- Inside each plough body, this part carries the push on the share back to the leg.
- Datum: the leg's axis at the level of the body's base. X runs forward, square to the share's edge; Z runs up.
- Leg: round tube, 80 mm in diameter, with its foot at Z 18.
- Share carrier: its flat underside slopes 30 degrees down and forward from X 125, Z 38.
- Mouldboard support: a curved plate whose back has a radius of 170 mm about X 210, Z 185. It ends 42 degrees round from straight below that centre.
- Share's point: propped against the leg by a separate plate along the furrow's wall, which this part doesn't touch.
- Worst case: 6.3 kN rearward at the share's edge, X 208, near the base.
- Buried in abrasive soil and stones.
- 200 a year.

One upright plate in the leg's middle plane can touch all three neighbours, so each joint is a plain weld. It is laser-cut from 15 mm S355.

The front edge has a 50 mm flat that seats the share carrier at 30 degrees. Above it an arc of 170 mm radius fits the back of the mouldboard's support. The rear edge stands against the leg for 100 mm, from the foot upward. The underside rises from Z 6 at the front to Z 18 at the leg, clear of the furrow floor.

The share's push acts about 66 mm below the middle of the leg weld: 6.3 kN × 66 mm = 0.42 kN m. On a 15 × 100 mm section that is 17 MPa, and 21 with the direct push. The weakest place is the neck at X 125, where the arc meets the flat and the plate is only 28 mm high. The push acts 22 mm below its middle: 6.3 kN × 22 mm = 0.14 kN m, which gives 71 MPa, and 86 with the direct push. That is a quarter of the yield strength of S355. The spare thickness is there for wear.

CAD program (build123d, mm):

```python
"""Frog rib. Drawn flat: X runs forward and Y up (the brief's Z). The thickness runs from Z = 0 to 15, with the leg's middle plane at Z = 7.5."""

import math
from build123d import *

def polar(r, angle, x=0, y=0):
    return (x + r * math.cos(math.radians(angle)), y + r * math.sin(math.radians(angle)))


LEG_FOOT = 18
LEG_D = 80
BOARD_AXIS = (210, 185)
BOARD_R = 150
BOARD_T = 8
SHARE_SLOPE = 30
SADDLE_T = 12
FROG_T = 15


def spot(place, x=0, y=0, z=0):
    return (place * Pos(x, y, z)).position


BOARD_FOOT = polar(BOARD_R, 270 - SHARE_SLOPE, *BOARD_AXIS)
SHARE = Pos(BOARD_FOOT[0], 0, BOARD_FOOT[1]) * Rot(0, SHARE_SLOPE, 0)

back = [polar(BOARD_R + BOARD_T + SADDLE_T, a, *BOARD_AXIS) for a in (203, 220, 270 - SHARE_SLOPE)]
seat_line = [tuple(spot(SHARE, x, 0, -20))[::2] for x in (0, 50)]
with BuildPart() as part:
    with BuildSketch():
        with BuildLine():
            ThreePointArc(back)
            Polyline(back[2], *seat_line, (160, 6), (LEG_D / 2, LEG_FOOT), (LEG_D / 2, back[0][1]), back[0])
        make_face()
    extrude(amount=FROG_T, dir=(0, 0, 1))

result = part.part
```
